The cargo floor of a welded robot hull needs a seat along each side. It is fixed to the side first, and the floor is then lowered onto it.

Heights are from the ground, u is the distance from the centre plane, x runs forward.
- Hull side: 3 mm plate, inner face at u = 407 mm.
- Floor: underside at 540 mm.
- Tail plate's inner face at x = −825 mm; the well's front wall at x = 430 mm.
- A bulkhead at x = −375 mm butts against the seat's inner face.
- Nuts under the floor reach out to u = 384 mm.
- Power cables run below, up to a height of 512 mm.
- Load: half of 4.9 kN, spread along the seat.
- Required: 400 a year.

Between the nuts and the hull's side there are 23 mm, and between cables and floor 28 mm. A 20 mm square tube fits both, with 3 mm beside the nuts and 8 mm above the cables. A 25 mm tube would hit the nuts.

The load is light: 2,450 N over 1,255 mm is about 2 N per millimetre, so mild steel with a 1.5 mm wall is ample. I choose a closed tube over a flat bar because it gives the floor a flat seat, 14 mm wide between the rounded corners, and stiffens the 3 mm side against bulging and twisting.

It is sawn square at 1,255 mm, the full distance from tail plate to front wall, so it carries the floor's edge from end to end. There are no holes, and left and right are the same piece. Paint follows after welding.

The model, in FreeCAD:

```python
"""Floor ledger. Z runs forward along the tube from the tail plate's inner face, and Y points up.
The origin is in the middle of the section, at u = 397 and 530 above the ground."""

import FreeCAD as App
import Part
from FreeCAD import Vector

TAIL_T = 5
TAIL_X = -830
WELL_X = 430
THIN_TUBE = 20
THIN = {"w": THIN_TUBE, "h": THIN_TUBE, "wall": 1.5, "r": 3}

length = WELL_X - TAIL_X - TAIL_T


def rounded_bar(w, h, r):
    """A bar along Z, centred on the axis, with its long edges rounded."""
    box = Part.makeBox(w, h, length, Vector(-w / 2, -h / 2, 0))
    return box.makeFillet(r, [e for e in box.Edges if e.BoundBox.ZLength > length / 2])


outside = rounded_bar(THIN["w"], THIN["h"], THIN["r"])
inside = rounded_bar(THIN["w"] - 2 * THIN["wall"], THIN["h"] - 2 * THIN["wall"], THIN["r"] - THIN["wall"])

result = outside.cut(inside)
Part.show(result)
```
